One wheel takes the motor's torque to the shell of a rolling ball toy, and serves as the core's lower pivot. z is measured along its axis from the ball's centre.

- Pinion: 12 teeth, module 0.5, 20 degrees, shift +0.3, 14.5 mm off axis, z = -17.95 to -14.95. The ratio is to be 3.83.
- Shell: a 6.15 mm square socket, mouth at z = -24.5, floor at -28.8.
- Lower bush: 8 mm bore, z = -24 to -19, thrust face at -19.
- Upper bush: 3 mm bore, thrust face at z = -15.7. A 3 x 8 steel grooved pin runs in it, pressed into the wheel from z = -21.6.
- Housing faces: z = -20 near the axis, and -14.7 above.

Peak torque is 22 mN m, at stall; the speed reaches 1,500 rpm. A drop puts 480 N sideways on the square. Make 60,000 a year.

The ratio and the 14.5 mm centres give 46 teeth, with a shift of -0.3 to match the pinion. The tooth load is 22 / 11.5 = 1.9 N, about 4 MPa on teeth 2.6 mm wide, so moulded acetal is enough and runs well on brass and bronze.

One moulding joins rim, 1.4 mm web, hub, journal and drive head. The journal is 7.8 mm in the 8 mm bush, and the hub stops 0.25 mm short of its flange. A 2.96 mm bore grips the steel pin.

The head is 6 mm square and 4.5 long. The drop bends it by about 480 × 2.35 = 1,130 N mm, just over 40 MPa across its corners, below acetal's yield of about 65. A 3.2 mm hole up its middle keeps the wall from getting thick. One corner of its end is sunk 0.6 mm, so the gate's stub can't touch the socket's floor.

CAD program (CadQuery, mm):

```python
"""Output wheel."""

from math import acos, cos, pi, radians, sin, tan
import cadquery as cq

DRAFT = 0.5
RUNNING = 0.2  # play on the diameter of moulded bearings
LEAD_IN = 0.3
SOCKET_FLOOR = 28.8
MODULE = 0.5
WHEEL_TEETH = 46
SHIFT = 0.3
PRESSURE_ANGLE = 20
WHEEL_BACKLASH = 0.12
MOTOR_L = 25
WHEEL_Z, WHEEL_W, WHEEL_WEB, WHEEL_RIM_R = -17.85, 2.6, 1.4, 9.3  # its teeth run 1 under the motor's front boss, which ends at z = -14.2
HUB_BUSH, AXLE_BUSH, BUSH_FLANGE = (8, 11, 5), (3, 6, 2.5), 1  # bore, outside, length; each flange is 1 high and 1 thick
HUB_R, END_FLOAT, AXLE_BOSS_R = 5, 0.25, 2.9
SQUARE, SQUARE_L, HEAD_CORE_R, HEAD_CORE_Z = 6, 4.5, 1.6, -23.1  # drive head
GATE_AT, GATE_SUNK = 1.8, 0.6  # one corner of its end is sunk for the gate's vestige
AXLE_D = 3
AXLE_Z = -21.6
AXLE_GRIP = 0.04
CORE_HALF_H = 24
BULKHEAD_Z = MOTOR_L / 2 + 0.1
HUB_SEAT_Z = HUB_BUSH[2] - BUSH_FLANGE - CORE_HALF_H
AXLE_BUSH_SUNK = 0.6
AXLE_SEAT_Z = BUSH_FLANGE - AXLE_BUSH[2] - AXLE_BUSH_SUNK - BULKHEAD_Z


def round_off(sketch, r, *corners):
    """Fillets the corners of the sketch that lie at these places."""
    for x, y in corners:
        sketch = sketch.reset().vertices(cq.selectors.NearestToPointSelector((x, y, 0))).fillet(r)
    return sketch.reset()


def involute_teeth(teeth, shift, backlash):
    """Outline of a spur gear with a tooth on +x."""
    pitch_r = MODULE * teeth / 2
    base_r, tip_r, root_r = pitch_r * cos(radians(PRESSURE_ANGLE)), pitch_r + MODULE * (1 + shift), pitch_r - MODULE * (1.25 - shift)
    half = (MODULE * (pi / 2 + 2 * shift * tan(radians(PRESSURE_ANGLE))) - backlash) / (2 * pitch_r)
    roll = lambda r: tan(acos(min(base_r / r, 1))) - acos(min(base_r / r, 1))
    start = max(base_r, root_r)
    flank = [(r, half + roll(pitch_r) - roll(r)) for r in (start + (tip_r - start) * t for t in (0, 0.15, 0.4, 0.7, 1))]
    foot = flank[0][1]
    outline = cq.Workplane("XY").moveTo(root_r * cos(foot), -root_r * sin(foot))
    for n in range(teeth):
        at = lambda r, a: (r * cos(a + 2 * pi * n / teeth), r * sin(a + 2 * pi * n / teeth))
        if root_r < base_r:
            outline = outline.lineTo(*at(base_r, -foot))
        outline = (
            outline.spline([at(r, -a) for r, a in flank[1:]], includeCurrent=True)
            .threePointArc(at(tip_r, 0), at(tip_r, flank[-1][1]))
            .spline([at(r, a) for r, a in flank[-2::-1]], includeCurrent=True)
        )
        if root_r < base_r:
            outline = outline.lineTo(*at(root_r, foot))
        outline = outline.threePointArc(at(root_r, pi / teeth), at(root_r, 2 * pi / teeth - foot))
    return outline.close()


def make_output_wheel():
    tip, journal_r, hub_z = -SOCKET_FLOOR, (HUB_BUSH[0] - RUNNING) / 2, HUB_SEAT_Z + BUSH_FLANGE + END_FLOAT
    web_low, web_high = WHEEL_Z + (WHEEL_W - WHEEL_WEB) / 2, WHEEL_Z + (WHEEL_W + WHEEL_WEB) / 2
    thrust_z, bore = AXLE_SEAT_Z - BUSH_FLANGE - 0.03, (AXLE_D - AXLE_GRIP) / 2

    rim = (
        involute_teeth(WHEEL_TEETH, -SHIFT, WHEEL_BACKLASH)
        .extrude(WHEEL_W)
        .rotate((0, 0, 0), (0, 0, 1), 180 / WHEEL_TEETH)
        .translate((0, 0, WHEEL_Z))
        .cut(cq.Workplane("XY", origin=(0, 0, WHEEL_Z)).circle(WHEEL_RIM_R).extrude(WHEEL_W))
    )

    # axle boss, web, hub and journal
    points = [
        (0, AXLE_Z), (bore, AXLE_Z), (bore, thrust_z - LEAD_IN), (bore + LEAD_IN, thrust_z), (AXLE_BOSS_R, thrust_z), (AXLE_BOSS_R + 0.5, web_high),
        (WHEEL_RIM_R, web_high), (WHEEL_RIM_R, web_low), (HUB_R + 0.1, web_low), (HUB_R, hub_z), (journal_r, hub_z), (journal_r, tip + SQUARE_L),
        (HEAD_CORE_R, tip + SQUARE_L), (HEAD_CORE_R - 0.05, HEAD_CORE_Z), (0, HEAD_CORE_Z),
    ]
    section = round_off(
        cq.Sketch().polygon(points + points[:1]),
        0.45,
        (AXLE_BOSS_R + 0.5, web_high), (HUB_R + 0.1, web_low), (HEAD_CORE_R, HEAD_CORE_Z),
    )
    hub = cq.Workplane("XZ").placeSketch(section).revolve(360, (0, 0, 0), (0, 1, 0))
    wheel = (
        rim.union(hub)
        .edges("%CIRCLE")
        .filter(lambda e: abs(e.radius() - WHEEL_RIM_R) < 0.01 and web_low - 0.01 < e.Center().z < web_high + 0.01)
        .fillet(0.4)
    )

    head = (
        cq.Workplane("XY", origin=(0, 0, tip))
        .placeSketch(cq.Sketch().rect(SQUARE, SQUARE).vertices().fillet(1.1).reset())
        .extrude(SQUARE_L, taper=-DRAFT - 0.05)
        .faces("<Z").edges().chamfer(LEAD_IN)
    )
    core = cq.Workplane(obj=cq.Solid.makeCone(HEAD_CORE_R + 0.07, HEAD_CORE_R, SQUARE_L, pnt=cq.Vector(0, 0, tip)))
    gate = cq.Workplane("XY", origin=(GATE_AT - 1, GATE_AT - 1, tip)).box(SQUARE, SQUARE, GATE_SUNK, centered=False)
    return wheel.union(head).cut(core).cut(gate)


result = make_output_wheel()
```
